When a pump stops, its motor's energy turns to heat in a cartridge resistor. This part holds the resistor in a fan's stream and sheds that heat.
- Heat: 194 W for up to 17 minutes, room at 40 °C, about 6 l/s of air along the part. Stay under 125 °C, so that a 150 °C cut-out does not trip in a normal stop.
- Resistor: 12.5 mm diameter, 100 long, pushed in along the air's direction; its end flange takes two M3 screws 26.4 apart, either side of the axis.
- Cut-out: on one flank, at the resistor's height, two M3 screws 24 apart along the air's direction.
- Four M3 supports beneath, 79 across and 80 along, screwed from above.
- Room: 92 wide, 110 long, 75 high.
- Yearly need: 2,000.

Storing the heat would take kilograms of metal, so the part must pass it to the air as it comes. I extrude 6063-T6 with fins above and below a central spine, 70 x 70 mm in section and 100 mm long. Twenty slots, 4.6 mm wide, give about 0.12 m². At some 25 W/m²K that is 3 W/K, so 194 W puts the sink about 65 K over the air between its fins. At 6 l/s that air warms by some 28 K on its way through, 14 K on average, so the sink comes to about 80 K over the room, near 120 °C. That is only 5 K under the limit, and below about 23 W/m²K the sink would exceed it. This is to be tested before the extrusion die is ordered.

The spine is 8 mm thick and swells round the resistor, leaving at least 3 mm of wall. The profile comes with a 10.5 mm hole, which is drilled and reamed to 12.5 mm for close contact. The spine also takes the M3 threads for resistor and cut-out, 8 mm deep.

Feet 9 mm wide and 3 mm thick stand outside the fins, so a screwdriver reaches their screws from above.

The part in CadQuery (millimetres):

```python
"""Brake sink."""

import cadquery as cq

CLEAR = {3: 3.4, 4: 4.5}
BRAKE_SINK = (70, 100, 70)
BRAKE_FIN, BRAKE_PITCH, BRAKE_ROOTS, BRAKE_FOOT, BRAKE_SPAN = 2, 6.6, (9, 6.5, 4, 4, 4), (9, 3), 80
CARTRIDGE_D = 12.5
THERMOSTAT_Y = 12
THERMOSTAT_PITCH = 24
SINK_TAPPED, SINK_DRILLED = 8, 11

CARTRIDGE = cq.Workplane("ZX", origin=(0, BRAKE_SINK[1] / 2, 0))
THERMOSTAT = cq.Workplane("YZ", origin=(BRAKE_SINK[0] / 2, THERMOSTAT_Y, 0))
CARTRIDGE_SEATS = [(0, -2 * BRAKE_PITCH), (0, 2 * BRAKE_PITCH)]
THERMOSTAT_SEATS = [(-THERMOSTAT_PITCH / 2, 0), (THERMOSTAT_PITCH / 2, 0)]


def brake_body():
    """Fins stand up and down from a spine that swells round the resistor's bore."""
    wide, long, high = BRAKE_SINK
    foot = cq.Workplane("XY", origin=(0, 0, (BRAKE_FOOT[1] - high) / 2)).box(
        wide + 2 * BRAKE_FOOT[0], long, BRAKE_FOOT[1]
    )
    body = cq.Workplane("XY").box(wide, long, high).union(foot)
    for k, root in enumerate(BRAKE_ROOTS):
        gaps = (
            cq.Workplane("XZ")
            .rarray((2 * k + 1) * BRAKE_PITCH, high + 2 * root, 2, 2)
            .rect(BRAKE_PITCH - BRAKE_FIN, high)
            .extrude(long / 2, both=True)
            .edges("|Y")
            .fillet(2)
        )
        body = body.cut(gaps)
    return body.edges("|Y").filter(lambda edge: abs(edge.Center().z) > high / 4).fillet(0.5)


sink = (
    brake_body()
    .copyWorkplane(CARTRIDGE)
    .pushPoints([(0, 0)])
    .hole(CARTRIDGE_D)
    .copyWorkplane(cq.Workplane("XY", origin=(0, 0, BRAKE_FOOT[1] - BRAKE_SINK[2] / 2)))
    .rarray(BRAKE_SINK[0] + BRAKE_FOOT[0], BRAKE_SPAN, 2, 2)
    .hole(CLEAR[3])
    .copyWorkplane(CARTRIDGE)
    .pushPoints(CARTRIDGE_SEATS)
    .cboreHole(2.5, 3, SINK_TAPPED, SINK_DRILLED)
    .copyWorkplane(THERMOSTAT)
    .pushPoints(THERMOSTAT_SEATS)
    .cboreHole(2.5, 3, SINK_TAPPED, SINK_DRILLED)
)

result = sink
```
